The rubber tracks of a small sprayer are tightened by a screw that pushes a sliding steel tube, and this piece passes the screw's thrust into the tube. The tube is 50 × 40 mm outside with 4 mm walls, which leaves 42 × 32 mm inside; the M16 screw enters along its axis from the open front end, must be able to run on at least 125 mm into the tube, and thrusts with up to 6 kN. Mud and water get in, the thrust never reverses, and 600 are needed a year.

The screw has to pass through, so this is a thick tapped plate inside the tube's mouth. It is laser-cut from 20 mm S235 to 40 × 30 mm, which leaves 1 mm all round, and its corners are rounded by 6 mm to clear those of the tube. A gap of 0.2 mm would be too small for ordinary welded tube, which may be 0.5 mm under size with walls 10% too thick: the inside can shrink to 40.7 × 30.7 mm, 0.9 mm less than a plate of 41.6 × 31.6 mm. Such tube may also be rounded by up to 6 mm in its inner corners, where a plate with 3 mm corners would jam. The tube's seam stands proud in it too, so the tube's designer is asked to have it ground off over the first 25 mm. Shims centre the plate while it is tacked, so that the screw runs along the tube's axis.

Twenty millimetres gives ten turns of M16 thread, so each carries 600 N on average. The first takes about a third of the thrust, 2 kN, which is still light for M16. An ordinary M16 nut would hold the thrust too, but it is 24 mm across flats and would need a plate around it to reach the walls.

The plate is welded to the tube round its front edge, 130 mm in all. With a 2.8 mm throat the stress is 6,000 / (130 × 2.8) = 16 MPa. In a tube with sharp inner corners the gap there is about 4 mm, which is hard to bridge; if only the straight edges held, 92 mm in all, the stress would be 6,000 / (92 × 2.8) = 23 MPa.

CAD program (CadQuery, mm):

```python
"""Shank nut."""

import cadquery as cq

SHANK_NUT_T = 20
SHANK = (50, 40, 4, 6)

w, h = SHANK[0] / 2 - SHANK[2] - 1, SHANK[1] / 2 - SHANK[2] - 1  # 1 mm all round, for the scatter of welded tube

result = (
    cq.Workplane("XY")
    .rect(2 * w, 2 * h)
    .extrude(SHANK_NUT_T)
    .edges("|Z")
    .fillet(6)  # the corners clear the tube's roundest
    .faces(">Z")
    .workplane(origin=(0, 0, SHANK_NUT_T))
    .hole(16)
)
```
